In each wheel drive of a rover, this shaft takes torque from a large gear and passes it to the output gear: up to 13 N m at about 630 rpm, in grease. It runs in two 12 × 28 × 8 mm bearings whose inner faces are 31.4 mm apart; measured from the first of these, the output gear lies from 2 to 16 mm, with its axis 62.5 mm away, 86 teeth of module 1.25, 20° and a profile shift of −0.4, and the large gear's hub lies from 17 to 29 mm, with a 15 mm bore and a 5 × 5 × 10 mm key. The shop makes 40 a year.

The centre distance leaves 2 × 62.5 / 1.25 − 86 = 14 teeth. Their shift of +0.4 matches the gear's −0.4, and is above the 0.18 that 14 teeth need to avoid undercut.

The root circle is only 15.4 mm. A separate pinion on a 12 mm shaft would keep 1.7 mm under its teeth, less a keyway, so pinion and shaft are one piece.

At the pitch circle 13 N m makes about 1,500 N. Over the 14 mm in mesh, with a form factor near 3, that is roughly 260 MPa at the tooth roots. The flanks meet at about 1,260 MPa, too much for a steel that is only quenched and tempered, which calls for case-hardened 16MnCr5. The teeth overlap the gear by 1 mm at each side.

The shaft is turned, keyed and hobbed, then ground. The gear's seat is 15.03 mm for a press fit, and the pinion's end is its stop. The shoulders are 31.2 mm apart, which leaves 0.2 mm of end play.

The model, in FreeCAD:

```python
"""Countershaft, along z. The first bearing's inner face is at z = -18, and the gears' distances from it run toward -z."""

import math
import FreeCAD as App
import Part
from FreeCAD import Vector

LEAD_IN = 0.5
COUNTER_BEARING = (12, 28, 8)
COUNTER_KEY = (5, 10, -42)
KEY_DEPTH = {3: (1.8, 1.4), 5: (3, 2.3), 8: (4, 3.3)}
BACKLASH = 0.08
SHIFT = 0.4
SLOW_MODULE = 1.25
PINION_TEETH = 14
PINION_Z = (-35, -19)
COUNTER_SEAT_D, COUNTER_PRESS = 15, 0.03
CASE_FLOOR_Z = -18
CASE_RIM_Z = -49
GASKET_GAP = 0.4
COVER_Z = CASE_RIM_Z - GASKET_GAP


def chamfered(points):
    """A contour of (radius, z) corners; a third number breaks that corner by so much."""
    out = []
    for k, p in enumerate(points):
        if not any(p[2:]):
            out.append(p[:2])
            continue
        for q in (points[k - 1], points[(k + 1) % len(points)]):
            share = p[2] / math.dist(p[:2], q[:2])
            out.append((p[0] + (q[0] - p[0]) * share, p[1] + (q[1] - p[1]) * share))
    return out


def contour(points):
    """The half section of a turned piece, to revolve about z."""
    corners = [Vector(r, 0, z) for r, z in chamfered(points)]
    return Part.Face(Part.makePolygon(corners + corners[:1]))


def gear_outline(module, teeth, shift=0):
    """Involute teeth of 20 degrees, the first one on +x."""
    angle, pitch_r = math.radians(20), module * teeth / 2
    base_r, tip_r, root_r = pitch_r * math.cos(angle), pitch_r + module * (1 + shift), pitch_r - module * (1.25 - shift)
    involute = lambda a: math.tan(a) - a
    half = (module * (math.pi / 2 + 2 * shift * math.tan(angle)) - BACKLASH) / (2 * pitch_r) + involute(angle)
    flank = [(r, half - involute(math.acos(min(base_r / r, 1)))) for r in (root_r, pitch_r + module * shift, tip_r)]
    edges, step = [], 2 * math.pi / teeth
    for k in range(teeth):
        at = lambda r, a: Vector(r * math.cos(k * step + a), r * math.sin(k * step + a), 0)
        rise, fall = [at(r, -a) for r, a in flank], [at(r, a) for r, a in flank[::-1]]
        edges += [Part.Arc(*rise).toShape(), Part.Arc(rise[-1], at(tip_r, 0), fall[0]).toShape(),
                  Part.Arc(*fall).toShape(), Part.makeLine(fall[-1], at(root_r, step - flank[0][1]))]
    return Part.Face(Part.Wire(edges))


def key_place(shaft_d, key):
    """The floor of a shaft's keyway, on +x."""
    return Vector(shaft_d / 2 - KEY_DEPTH[key[0]][0], 0, key[2])


def shaft_keyway(shaft_d, key):
    place = key_place(shaft_d, key)
    r, straight = key[0] / 2, (key[1] - key[0]) / 2
    at = lambda y, z: place + Vector(0, y, z)
    slot = Part.Wire([
        Part.makeLine(at(r, -straight), at(r, straight)),
        Part.Arc(at(r, straight), at(0, straight + r), at(-r, straight)).toShape(),
        Part.makeLine(at(-r, straight), at(-r, -straight)),
        Part.Arc(at(-r, -straight), at(0, -straight - r), at(r, -straight)).toShape(),
    ])
    return Part.Face(slot).extrude(Vector(key[0], 0, 0))


COUNTER_ENDS = (COVER_Z - COUNTER_BEARING[2], CASE_FLOOR_Z + COUNTER_BEARING[2])
COUNTER_SHOULDERS = (COVER_Z + 0.2, CASE_FLOOR_Z)  # 0.2 of end play at the second bearing

journal, seat = COUNTER_BEARING[0] / 2, (COUNTER_SEAT_D + COUNTER_PRESS) / 2
(end0, end1), (shoulder0, shoulder1) = COUNTER_ENDS, COUNTER_SHOULDERS
shaft = contour([(0, end0), (journal, end0, LEAD_IN), (journal, shoulder0), (seat, shoulder0, LEAD_IN), (seat, shoulder1),
                 (journal, shoulder1), (journal, end1, LEAD_IN), (0, end1)]).revolve(Vector(0, 0, 0), Vector(0, 0, 1), 360)
pinion = gear_outline(SLOW_MODULE, PINION_TEETH, SHIFT).extrude(Vector(0, 0, PINION_Z[1] - PINION_Z[0]))
shaft = shaft.fuse(pinion.translated(Vector(0, 0, PINION_Z[0]))).removeSplitter()
shaft = shaft.cut(shaft_keyway(COUNTER_SEAT_D, COUNTER_KEY))

result = shaft
Part.show(result)
```
